- Needed: 1,500 a year of the part that grips two pull studs and draws them down, in a hand-operated clamping plate.
- Datum: drive screw axis at the part's outer face when open; y is the travel, z up.
- Guide: a round-ended pocket 41.1 wide, 17.8 high, 34 deep, centred on the axis. Its roof takes the upward reaction.
- Drive: M12 x 1.5 left-hand screw along y.
- Studs: upright, 16 mm, 60 HRC, at x ±26, y 28. Groove from z +4.4 to -1.6, 45 degree flanks, neck 11. They drop in freely when the part is open, sometimes 1 mm high.
- Stops: upright 6 mm pins at x ±20.5, y 11.5, to allow 6 mm of travel. Keep at least 1 mm of it in hand after contact, and 2 mm of chip room at the pocket's floor.
- Thrust 7.2 kN for 4.5 kN of pull a stud; 15 kN if the key is abused. Coolant, grease.

The wedge faces rub on 60 HRC studs under high pressure, so this is D2 tool steel: milled, tapped, hardened to 57 HRC, ground, lapped on the wedges and coated with titanium nitride.

The section is 40.9 x 17.6, which leaves 0.2 mm of play to centre between the studs. A length of 25 leaves 3 mm of chip room after the full stroke.

Each inner corner is a tooth with a 1.2 mm crest and 45 degree slopes. Round the open stud it is cut back to 8.3 mm radius, 0.3 mm clear. The wedge proper is a hollow cone of 15 mm radius at the stud's rim, at 22 degrees to the travel. It touches after 4.3 mm and reaches 1.5 mm into the groove. Cradling the stud keeps contact pressure near 2,300 MPa, where a straight wedge would see about 3,300.

Side notches 3.3 mm deep take the stop pins. Their ends meet the pins at 40 degrees and press them outward.

The part in FreeCAD (millimetres):

```python
"""Front slide. Origin on the screw's axis in the outer face; it clamps toward +y. Its twin, the rear slide, has a right-hand thread."""

from math import cos, radians, sin
import FreeCAD as App
import Part
from FreeCAD import Vector

SIDE = 108
HEIGHT = 25
STUD_PITCH = 52
STUD_D = 16
AXIS_Z = 12
POCKET_W, POCKET_H = 41.1, 17.8
POCKET_DEPTH = 34
FLANK_DEPTH = 14.6  # from the clamping plate's top face to the groove's lower edge, +-0.1
PLAY = 0.2  # lets a slide centre itself between its two studs
SLIDE_W, SLIDE_H, SLIDE_EDGE = POCKET_W - PLAY, POCKET_H - PLAY, 0.5
STROKE, LOCK = 6, 4.3  # from stop to stop; until the wedges touch
CHIP_ROOM = 3  # left between a closed slide and the pocket's floor
SLIDE_L = POCKET_DEPTH - STROKE - CHIP_ROOM
WEDGE_ANGLE = 22  # to the travel, where the stud touches
WEDGE_R = 15  # the wedge is a hollow cone that cradles the stud's flank: its radius at the stud's rim
WEDGE_BITE, WEDGE_GAP = 1.5, 0.3  # the crest's reach into the groove when locked; off the stud's path when open
WEDGE_H, WEDGE_LAND = 2.5, 1.2  # the slope under and over the crest; the crest's width
CREST_Z = HEIGHT - FLANK_DEPTH + WEDGE_BITE - AXIS_Z - PLAY / 2  # under load the slide lies against the pocket's roof
STOP_X, STOP_Y = 20.5, 42.5
STOP_D = 6
NOTCH_R, NOTCH_ANGLE = 4, 40  # the notch's ends meet the pin at this angle and press it into the wall
THREAD_D = 12
THREAD_SINK = 12.4


def wedge_cones():
    """The x and y of the axis, and the crest's radius, of the lead-in round the open stud and of the wedge."""
    x, y = STUD_PITCH / 2, (SIDE - STUD_PITCH) / 2
    offset, a = WEDGE_R - STUD_D / 2, radians(WEDGE_ANGLE)
    return (x, y, STUD_D / 2 + WEDGE_GAP), (x + offset * cos(a), y - LOCK + offset * sin(a), WEDGE_R - WEDGE_BITE)


def notch_centres():
    """The x of a slide's stop notch, and the y of the centres of its outer and inner end."""
    shift, a, y = NOTCH_R - STOP_D / 2, radians(NOTCH_ANGLE), SIDE / 2 - STOP_Y
    return STOP_X + shift * sin(a), y - STROKE + shift * cos(a), y - shift * cos(a)


def stud_room(r):
    """What is cut away round a crest of radius r: room for the stud's head, wedge face, crest, and the slope over it."""
    back, top = r + WEDGE_H, CREST_Z + WEDGE_LAND
    points = [(0, -SLIDE_H), (back, -SLIDE_H), (back, CREST_Z - WEDGE_H), (r, CREST_Z), (r, top),
              (back, top + WEDGE_H), (back, SLIDE_H), (0, SLIDE_H), (0, -SLIDE_H)]
    profile = Part.Face(Part.makePolygon([Vector(x, 0, z) for x, z in points]))
    return profile.revolve(Vector(0, 0, 0), Vector(0, 0, 1), 360)


def slot(a, b, side):
    """A slot's face, its ends centred on a and b; side is the vector from its middle line to its edge."""
    end = (b - a).normalize() * side.Length
    return Part.Face(Part.Wire([
        Part.LineSegment(a + side, b + side).toShape(),
        Part.Arc(b + side, b + end, b - side).toShape(),
        Part.LineSegment(b - side, a - side).toShape(),
        Part.Arc(a - side, a - end, a + side).toShape(),
    ]))


half = (SLIDE_W - SLIDE_H) / 2
slide = slot(Vector(-half, 0, 0), Vector(half, 0, 0), Vector(0, 0, SLIDE_H / 2)).extrude(Vector(0, SLIDE_L, 0))
slide = slide.makeChamfer(SLIDE_EDGE, [e for e in slide.Edges if e.BoundBox.YLength < SLIDE_L / 2])

inward = Vector(0, 1, 0)
sink_r = THREAD_SINK / 2
slide = slide.cut(Part.makeCylinder(THREAD_D / 2, SLIDE_L, Vector(0, 0, 0), inward))
slide = slide.cut(Part.makeCone(sink_r, 0, sink_r, Vector(0, 0, 0), inward))
slide = slide.cut(Part.makeCone(sink_r, 0, sink_r, Vector(0, SLIDE_L, 0), -inward))

# Each inner corner: a lead-in that draws a high stud down, then the wedge
for x, y, r in wedge_cones():
    room = stud_room(r)
    for px in (-x, x):
        slide = slide.cut(room.translated(Vector(px, y, 0)))

# A notch in each side, for the stop pins
x, outer, inner = notch_centres()
for px in (-x, x):
    notch = slot(Vector(px, outer, -SLIDE_H), Vector(px, inner, -SLIDE_H), Vector(NOTCH_R, 0, 0))
    slide = slide.cut(notch.extrude(Vector(0, 0, 2 * SLIDE_H)))

result = slide
Part.show(result)
```
